This is the moving piston of a 1 ml pipetting pump. It rides on a carrier that a motor's screw drives up and down. The datum is the carrier's underside at home; travel is 14 mm up and 4 mm down.

- The carrier is a brass plate 4 mm thick with a 7 mm reamed hole. A nut sits flat on its top.
- The seal is an O-ring for a 10 mm rod, its lower edge 10.6 mm below the datum. A 10 mm guide bore lies above it and ends 4 mm below the datum.
- The chamber's floor is 31 mm below the datum.
- The fixed drive screw, 4 mm across, lies on the same axis and ends 1 mm below the datum.
- At least 1 ml in 14 mm of travel, with the seal filled at both ends.
- Moist sample vapour and ethanol. 300 a year.

At 9.95 mm the plunger slides in the 10 mm guide and displaces 77.8 mm² × 14 = 1,089 µl.

Its length is squeezed from both ends. At the top of travel, full diameter must still reach past the seal: 10.6 + 14 = 24.6 mm. At the bottom it must miss the chamber's floor: 31 − 4 = 27 mm. It reaches 26.5 mm below the carrier, of which the last millimetre is a lead-in that spares the O-ring at assembly.

The drive screw shares the axis, so the plunger is hollow: 4.5 mm bore, 21 mm deep from the top. At full lift the screw's end is still 2.2 mm off the bore's floor.

A 7.03 mm spigot presses into the carrier. It is 3.8 mm long in a 4 mm plate, so the nut above sits flat.

303 stainless resists the vapour, turns cleanly and takes the polish that the seal needs.

The model, in FreeCAD:

```python
"""Plunger, upright, with z = 0 at its lower end. The brief's datum, the carrier's underside at home, is at z = 26.5.

CARRIER_Z and PLUNGER_END are heights above the pump block's underside, 38 below that datum.
"""

import FreeCAD as App
import Part
from FreeCAD import Vector

RUNNING = 0.05  # off the diameter of a shaft
BORE = 10
PLUNGER_END = 11.5
PLUNGER_SPIGOT = (7, 3.8)
SPIGOT_PRESS = 0.03
PLUNGER_HOLLOW = (4.5, 21)
CARRIER_Z = (38, 42)


def turned(profile):
    """Revolves a profile of (radius, z) about z."""
    points = [Vector(x, 0, z) for x, z in profile]
    section = Part.Face(Part.makePolygon(points + points[:1]))
    return section.revolve(Vector(0, 0, 0), Vector(0, 0, 1), 360)


r, shoulder = (BORE - RUNNING) / 2, CARRIER_Z[0] - PLUNGER_END
spigot, top = (PLUNGER_SPIGOT[0] + SPIGOT_PRESS) / 2, shoulder + PLUNGER_SPIGOT[1]
plunger = turned([(0, 0), (r - 0.4, 0), (r, 1), (r, shoulder), (spigot, shoulder), (spigot, top - 0.3), (spigot - 0.3, top), (0, top)])
hollow = Part.makeCylinder(PLUNGER_HOLLOW[0] / 2, PLUNGER_HOLLOW[1], Vector(0, 0, top - PLUNGER_HOLLOW[1]))
plunger = plunger.cut(hollow).removeSplitter()

result = plunger
Part.show(result)
```
